A drone's battery weighs about 15 kg and is lifted out of its bay by one gloved hand, many times a day.

Datum: middle of the battery's lid.
- Fixing: a screw boss under the lid at 128 mm to each side, for 4.2 × 16 mm thread-forming screws.
- Between them lies a heat sink, 226 × 120 mm. Its base is 3 mm high, and its fins reach 12 mm within 101 mm of the middle. The handle must clear it and leave air to it.
- Fingers need at least 20 mm above the fins, over a hand's width of 90 mm.
- Load: 150 N steady, with jerks to three times that.
- Sun, rain and pesticide on gloves. 20,000 a year.

A straight grip on two posts would bend like a beam. I use a low arch whose feet are screwed down, so that lifting mostly stretches it. By the rule for a two-hinged arch about 0.055 × 150 N × 256 mm = 2.1 N·m of bending is left at the crown. A strap 26 mm wide and 4 mm thick has 69 mm³, so that is 30 MPa, or about 90 MPa in a hard jerk. PA6-GF30 should carry this, but moist nylon is weaker, so jerks are to be tested.

The underside rises to 38 mm in the middle, which leaves 26 mm over the fins there and about 23 mm at the edges of the hand, and it passes over the heat sink's ends without touching. The 26 mm width spreads the weight over the hand and shades little of the fins.

The feet are flat, 4 mm thick, with one 4.7 mm hole each. It is injection-moulded with the core rising under the arch, so no slide is needed.

The part in CadQuery (millimetres):

```python
"""Battery handle."""

import math
import cadquery as cq

DRAFT = 1.0
CLEAR = {2.5: 2.9, 2.9: 3.4, 3: 3.4, 4: 4.5, 4.2: 4.7, 5: 5.5, 6: 6.6, 8: 8.4}
BOTH = (-1, 1)


def slope(angle):
    return math.tan(math.radians(angle))


HANDLE_X, HANDLE_RISE, HANDLE_W = 128, 42, 26

# (x, z, corner radius)
HANDLE_UNDER = [(HANDLE_X + 8, 0, 0), (HANDLE_X - 7, 0, 6), (100, 16.5, 40), (48, HANDLE_RISE - 4, 150)]
HANDLE_OVER = [(48.8, HANDLE_RISE, 154), (102, 20, 44), (HANDLE_X - 5.6, 4, 2), (HANDLE_X + 8, 4, 0)]

half = HANDLE_OVER + HANDLE_UNDER
profile = half + [(-x, z, r) for x, z, r in reversed(half)]

# The arched strip, seen from the front
part = (
    cq.Workplane("XZ")
    .polyline([(x, z) for x, z, r in profile])
    .close()
    .extrude(HANDLE_W, both=True)
)
for x, z, r in profile:
    if r:
        part = part.edges(cq.selectors.NearestToPointSelector((x, 0, z))).fillet(r)

# Drafted sides with rounded corners, seen from above
plan = cq.Sketch().rect(2 * HANDLE_X + 14, HANDLE_W).vertices().fillet(2)
part = part.intersect(
    cq.Workplane("XY").placeSketch(plan).extrude(HANDLE_RISE + 1, taper=0.6)
)

# Screw holes, widest at the top
for s in BOTH:
    part = part.cut(
        cq.Workplane(
            obj=cq.Solid.makeCone(
                CLEAR[4.2] / 2 - 4 * slope(DRAFT),
                CLEAR[4.2] / 2,
                4,
                pnt=cq.Vector(s * HANDLE_X, 0, 0),
            )
        )
    )

result = part
```
